A fixed axle is needed for the throwing wheels of a ball launcher; the wheel and its motor's rotor spin round it. All lengths count from the mounting plane. One axle sits on a flat face with an 8.1 mm locating hole, the other on a tube of 50 mm outside and 46 mm inside, which ends at 1.5 mm; both are held by four M4 screws on a 36 mm circle. The motor's stator has a 16 mm bore, is 24 mm long and starts at 11 mm; its leads come out at that end. The rotor's open rim, 53 mm across, starts at 9 mm. Two 10 x 26 x 8 mm bearings start at 42 and 76 mm, with a wave washer in the 0.8 mm before the first, and an M5 screw closes the far end. Each ball presses with 300 N at 63 mm. The two axles of each machine make 20,000 a year.

The critical section is the 10 mm bearing seat where it meets its shoulder, 41.2 mm out. There 300 N × 21.8 mm gives 6.5 N m, and 67 MPa on a 10 mm round. The corner is sharp and every ball repeats the load. A notch factor of 2 brings it to about 130 MPa, more than 6061 endures, so I take 7075-T6.

It is turned from bar, with the stator and bearing seats cut against the tailstock so that they run true to each other. The bearing seats are 9.99 mm, which lets the inner rings slide under the washer's push. The stator seat is 15.98 mm, 0.02 mm under the bore, and the stator is bonded on with retaining compound. On a seat 0.05 mm over the bore, pressing it on would take about 20 kN, which can ruin its laminations and windings. The flange is 8 mm thick, for full M4 threads, and ends 1 mm short of the rotor.

One shape serves both mountings: an 8 mm pilot for the flat face, and a raised pad, 45.6 mm across and 1.5 mm high, that centres in the tube. An 8 mm notch milled between two threads lets the leads out.

The model, in CadQuery:

```python
"""Wheel spindle."""

import cadquery as cq

PILOT_D, PILOT_H = 8, 2
SPINDLE_FLANGE_D, SPINDLE_FLANGE_T, SPINDLE_PAD, SPINDLE_CIRCLE, LEAD_NOTCH_W, LEAD_NOTCH_R = 53, 8, 1.5, 36, 8, 15
STATOR_BORE = 16
STATOR_Z = 11
STATOR_L = 24
WHEEL_BEARING, WHEEL_BEARINGS_Z, SPINDLE_THREAD, WAVE_ROOM = (10, 26, 8), (42, 76), 12, 0.8  # 6000
SPACER_D, SPACER_WALL = 50, 2


def turned(profile):
    """A solid of revolution from (diameter, z) corners."""
    return cq.Workplane("XZ").polyline([(d / 2, z) for d, z in profile]).close().revolve(360, (0, 0, 0), (0, 1, 0))


def tapped(d, drill, depth, z, way):
    """A blind thread from z, with the drill's hole beyond it."""
    mouth = cq.Workplane("XY", origin=(0, 0, z))
    return mouth.circle(d / 2).extrude(way * depth).union(mouth.circle(drill / 2).extrude(way * (depth + 3), combine=False))


SPINDLE_END, SPINDLE_SHOULDER = WHEEL_BEARINGS_Z[1] + WHEEL_BEARING[2], WHEEL_BEARINGS_Z[0] - WAVE_ROOM
WHEEL_SPINDLE = [
    (0, -PILOT_H), (PILOT_D - 1, -PILOT_H), (PILOT_D, 0.5 - PILOT_H), (PILOT_D, 0), (SPACER_D - 2 * SPACER_WALL - 0.4, 0), (SPACER_D - 2 * SPACER_WALL - 0.4, SPINDLE_PAD),
    (SPINDLE_FLANGE_D, SPINDLE_PAD), (SPINDLE_FLANGE_D, SPINDLE_FLANGE_T), (STATOR_BORE + 6, SPINDLE_FLANGE_T), (STATOR_BORE + 6, STATOR_Z),
    (STATOR_BORE - 0.02, STATOR_Z), (STATOR_BORE - 0.02, STATOR_Z + STATOR_L), (WHEEL_BEARING[0] + 4, STATOR_Z + STATOR_L + 1), (WHEEL_BEARING[0] + 4, SPINDLE_SHOULDER),
    (WHEEL_BEARING[0] - 0.01, SPINDLE_SHOULDER), (WHEEL_BEARING[0] - 0.01, SPINDLE_END - 0.5), (WHEEL_BEARING[0] - 1, SPINDLE_END), (0, SPINDLE_END),
]


def make_wheel_spindle():
    """Stands still and carries the stator, which is bonded on, and both wheel bearings, whose inner rings slide on it against a wave washer. The leads are potted in the notch."""
    screws = cq.Workplane("XY").polarArray(SPINDLE_CIRCLE / 2, 45, 360, 4).circle(4 / 2).extrude(SPINDLE_FLANGE_T)
    notch = cq.Workplane("XY").center(LEAD_NOTCH_R + 15, 0).slot2D(30, LEAD_NOTCH_W).extrude(SPINDLE_FLANGE_T)
    return (
        turned(WHEEL_SPINDLE)
        .cut(tapped(5, 4.2, SPINDLE_THREAD, SPINDLE_END, -1))
        .cut(screws)
        .cut(notch)
    )


result = make_wheel_spindle()
```
